- Needed: 3,000 a year, one for each joint of a robot arm, in two joint sizes.
- Job: hold a gear's wave generator against the motor shaft's shoulder with 2 kN. The gear pulls with 100 N. A flat on the shaft takes the torque.
- Datum: the wave generator's front face, positive away from it.
- Shaft: M18 × 1 thread from 1 to 5 mm, end at 5 mm, bore Ø15; 3000 rpm.
- A Ø14 cable tube runs through the middle and turns slowly. A rubber V-ring sits on it, and its lip needs a smooth face to rub on, out to Ø20, at 7 mm. Grease outside must not enter the hollow shaft.
- Room in the smaller joint: 9 mm along the axis, Ø35 across.
- It runs in grease and must not loosen, but a repair shop must be able to remove it.

The nut has two jobs: clamping, and closing the shaft's open end to grease. A plain ring nut would leave the V-ring only a narrow face beside the thread, so this one has a 1 mm cap with a Ø15 hole for the cable tube. The cap's flat front is the lip's track, out to about Ø21.

I turn it from 22 mm hexagon bar in free-cutting steel. The bar's flats take a spanner, so no driving faces have to be milled. It is 7 mm thick, which leaves 2 mm in the smaller joint.

Inside, a 1.5 mm relief lets the thread run out before the cap. The shaft ends 1 mm short of the cap, so the nut seats on the wave generator.

About 3.3 mm of thread engages. Taking half of that length as bearing material, 2 kN gives 2000 / (π × 17 × 3.3 × 0.5) = 23 MPa in shear. Thread locker secures it, and a spanner still undoes it.

The part in CadQuery (millimetres):

```python
"""Generator nut. It clamps the wave generator on the shaft's shoulder with 2 kN, against the gear's pull of 100 N. The shaft's flat takes the torque,
and the nut goes on with thread locker. Its cap is the V-ring's track.
Here z = 0 is the cap's front, and Z runs toward the wave generator, whose front face is at z = 7."""

import math
import cadquery as cq

RUN = 0.1
EDGE = 0.3
SHAFT_BORE_R = 7.5
SHAFT_END_R = 9
NUT = 7
NUT_AF = 22
NUT_CAP = 1
RELIEF = 1.5


def nut_section():
    flat, corner, relief, thread_end = NUT_AF / 2, NUT_AF / 2 + 2, SHAFT_END_R + RUN, NUT_CAP + RELIEF
    return [(SHAFT_BORE_R, 0), (flat - EDGE, 0), (corner, 1.3), (corner, NUT - 1.3), (flat - EDGE, NUT),
            (SHAFT_END_R + 0.2, NUT), (SHAFT_END_R, NUT - 0.2),
            (SHAFT_END_R, thread_end), (relief, thread_end), (relief, NUT_CAP), (SHAFT_BORE_R, NUT_CAP)]


hexagon = cq.Workplane("XY").polygon(6, NUT_AF / math.cos(math.pi / 6)).extrude(NUT)

result = (
    cq.Workplane("XZ")
    .polyline(nut_section())
    .close()
    .revolve(360, (0, 0), (0, 1))
    .intersect(hexagon)
)
```
